Oxygen at up to 15 bar has to cross a cutter's hollow beam, from an inlet block at one end to a manifold on top of the other, feeding a 1.6 mm cutting jet and the preheat flame. Both blocks are of brass and have brazing sockets 8.1 mm in diameter and 7 deep; taking the inlet socket's floor as datum, the manifold's socket faces down, its axis 2,094 mm along and its floor 24.5 mm above the inlet's axis. The line rises through a 9 mm wide slot in the beam and is carried every 430 mm by plastic supports bored 7.8 mm; one is needed per machine, 300 a year.

The sockets set the outside at 8 mm. Copper is safe with oxygen, brazes easily to brass and bends cold, so this is an 8 x 1 mm copper tube with a single bend, degreased inside.

At 1.5 MPa the hoop stress is 1.5 × 6 / (2 × 1) = 4.5 MPa, low even for copper softened by brazing. The 6 mm bore has 14 times the area of the cutting jet, so the tube is not what limits the flow.

The rise is only 24.5 mm, and 7 mm of that must be straight inside the socket. A bend radius of 12 mm on the centre line leaves 12.5 mm of straight end: the socket's depth and 5.5 mm to spare. A radius of 18 mm or more would run the bend into the socket.

CAD program (CadQuery, mm):

```python
"""Oxygen tube."""

import cadquery as cq

BEAM_L = 2150
BEAM_END = 680  # x of the right end
BEAM_H = 60
VALVES_X = [600 + 35 * k for k in range(3)]  # cutting oxygen, preheat oxygen, fuel
TUBE_D, TUBE_WALL, TUBE_R, TUBE_Z, TUBE_SOCKET = 8, 1, 12, 12.5, 7
GAS_BLOCK_L = 17
GAS_FLOAT = 1  # the inlet block stands off its plate, so that tubes and beam can grow unequally
GAS_BLOCK_X = BEAM_END - BEAM_L + GAS_FLOAT
TUBE_START = GAS_BLOCK_X + GAS_BLOCK_L - TUBE_SOCKET
OXYGEN_TUBE = (VALVES_X[1] - TUBE_START, BEAM_H / 2 + TUBE_SOCKET - TUBE_Z)  # run and rise


def gas_tube(run, rise):
    path = (
        cq.Workplane("XZ")
        .lineTo(run - TUBE_R, 0)
        .tangentArcPoint((run, TUBE_R), relative=False)
        .lineTo(run, rise)
    )
    return (
        cq.Workplane("YZ")
        .circle(TUBE_D / 2)
        .circle(TUBE_D / 2 - TUBE_WALL)
        .sweep(path)
    )


result = gas_tube(*OXYGEN_TUBE)
```
